- Encloses the top and both sides of a laboratory oven's cabinet. Users see it, touch it and wipe it; it reaches an estimated 50 °C.
- Datum: cabinet's underside, mid-width, front face (x, y, z).
- Front frame: flat plate 595 x 440 mm, back face at y = 2.
- Floor: tray 593 mm wide, with sides 16 mm high.
- Rear covers lie on y = 394. Their 3.5 mm tapping screws: x = -288 at z = 40, 165 and 205; x = 288 at z = 220; x = -265, 0 and 265 at z = 430.5.
- The chamber enters from behind and reaches z = 405.
- Control panel: M4 studs at x = -266 and -186, z = 416, up to 1 mm out. The panel's back is at y = 2; there each stud has a weld flange 5.5 mm across and 0.8 mm high. Their nuts have 10 mm flanges.
- Fitters need access through the left side, y = 40 to 355, z = 40 to 400. Its cover has eight 3.5 mm tapping screws round a rectangle, y = 30, 198, 366 and z = 28, 220, 412.
- Quantity: 1,000 yearly.

Top and sides are one sheet of 1 mm DC01 steel, bent to an inverted U, so the two upper edges have no seam to hold dirt. It is laser cut, bent, and powder coated after the cabinet is welded.

The U is 595 mm wide and 440 mm high. Its sides lap outside the floor's 16 mm edges, where they are welded. Front and rear edges turn in 16 mm. The front flanges lie flat on the frame for welding. The rear ones hold seven 2.7 mm pilots for the covers' screws, and leave the way free up to z = 424 for the chamber. Flanges stop 17 mm short of the upper corners, so that they do not meet when bent.

The panel's studs sit lower than the top flange reaches, so an ear 100 mm wide runs down to 33 mm below the top. Its 7.8 mm holes take up the welding errors: they leave 1.15 mm round the studs' 5.5 mm flanges, and the studs may be 1 mm out. Holes of 7 mm would leave 0.75 mm, which is 0.25 mm too little. The nuts' 10 mm flanges still cover the holes, by 0.1 mm on the scant side of a stud that is 1 mm out.

The left side has a 320 x 368 mm opening with eight pilots round it.

The model, in build123d:

```python
"""Shell."""

from build123d import *

CAB_W, CAB_H = 595, 440
CAB_D = 394
FOOT_H = 20
SHELL_T = 1
FRAME_T = 2
LIP, LIP_SCREW = 16, 9.5  # flanges at front and rear, and their screw line
MID_Z = FOOT_H + CAB_H / 2
PARTITION_X = -156  # its face to the control bay
HATCH_Y, HATCH_W, HATCH_H = 198, 320, 368  # opening in the left wall, to the control bay
PILOT = 2.7
ROOMY = 7.8  # holes that take up the welding errors of the panel's studs
PANEL_X = -226
PANEL_STUD_X, PANEL_STUD_Z, EAR = 40, 196, 33
DOWN = (Align.CENTER, Align.CENTER, Align.MAX)
SIDES = (-1, 1)
PANEL_STUDS = [(PANEL_X + s * PANEL_STUD_X, MID_Z + v * PANEL_STUD_Z) for v in SIDES for s in SIDES]
HATCH_SCREWS = [(s * (HATCH_W + LIP) / 2, v * (HATCH_H + LIP) / 2) for v in (-1, 0, 1) for s in (-1, 0, 1) if s or v]
EDGE_X, LOW_Z, HIGH_Z = CAB_W / 2 - LIP_SCREW, FOOT_H + LIP_SCREW, FOOT_H + CAB_H - LIP_SCREW
TAB_X, TAB_Z = PARTITION_X + SHELL_T - LIP_SCREW, 185
PORT_SCREWS = [(-EDGE_X, 60), (-EDGE_X, TAB_Z), (TAB_X, LOW_Z), (TAB_X, TAB_Z)]
COVER_SCREWS = [(-EDGE_X, 225), (-265, HIGH_Z), (0, HIGH_Z), (265, HIGH_Z), (EDGE_X, MID_Z), (265, LOW_Z), (65, LOW_Z), (-135, LOW_Z)]


def nearest(shapes, point):
    return min(shapes, key=lambda shape: (shape.center() - Vector(point)).length)


def folded(plane, points, t, width):
    """Bent sheet, centred on the plane: the metal lies left of the line through the points; inside radius t."""
    line = [Vector(p) for p in points]
    left = [(b - a).normalized().rotate(Axis.Z, 90) for a, b in zip(line, line[1:])]
    other = [p + (m + n) * (t / (1 + m.dot(n))) for p, m, n in zip(line, left[:1] + left, left + left[-1:])]
    with BuildPart() as sheet:
        with BuildSketch(plane) as section:
            Polygon(*line, *other[::-1], align=None)
            for p, q, m, n in zip(line[1:], other[1:], left, left[1:]):
                outside, inside = (p, q) if m.cross(n).Z > 0 else (q, p)
                fillet(nearest(section.vertices(), inside), t)
                fillet(nearest(section.vertices(), outside), 2 * t)
        extrude(amount=width / 2, both=True)
    return sheet.part


def lip_holes():
    """Stud holes in the front flanges and screw pilots in the rear ones, from the cabinet's lower front edge."""
    with BuildPart() as holes:
        for y, d, places in ((FRAME_T, ROOMY, PANEL_STUDS), (CAB_D, PILOT, COVER_SCREWS + PORT_SCREWS)):
            with Locations(*[(x, y, z - FOOT_H) for x, z in places]):
                Cylinder(d / 2, 3 * FRAME_T, rotation=(90, 0, 0))
    return holes.part


t, w, middle = SHELL_T, CAB_W / 2, (FRAME_T + CAB_D) / 2
with BuildPart() as shell:
    add(folded(Plane.XZ.offset(-middle), [(w, 0), (w, CAB_H), (-w, CAB_H), (-w, 0)], t, CAB_D - FRAME_T - 4 * t))
    side = folded(Plane.XY.offset(CAB_H / 2), [(w - LIP, FRAME_T), (w, FRAME_T), (w, CAB_D), (w - LIP, CAB_D)], t, CAB_H - 2 * LIP - 2)
    add(side)
    mirror(side, Plane.YZ)
    add(folded(Plane.YZ, [(CAB_D, CAB_H - LIP), (CAB_D, CAB_H), (FRAME_T, CAB_H), (FRAME_T, CAB_H - LIP)], t, CAB_W - 2 * LIP - 2))
    with Locations((PANEL_X, FRAME_T + t / 2, CAB_H - LIP)):
        Box(2 * PANEL_STUD_X + 20, t, EAR - LIP, align=DOWN)  # ear for the control panel
    add(lip_holes(), mode=Mode.SUBTRACT)
    with BuildSketch(Plane.YZ.offset(-w)), Locations((HATCH_Y, CAB_H / 2)):
        RectangleRounded(HATCH_W, HATCH_H, 10)
        with Locations(*HATCH_SCREWS):
            Circle(PILOT / 2)
    extrude(amount=t, mode=Mode.SUBTRACT)

result = shell.part
```
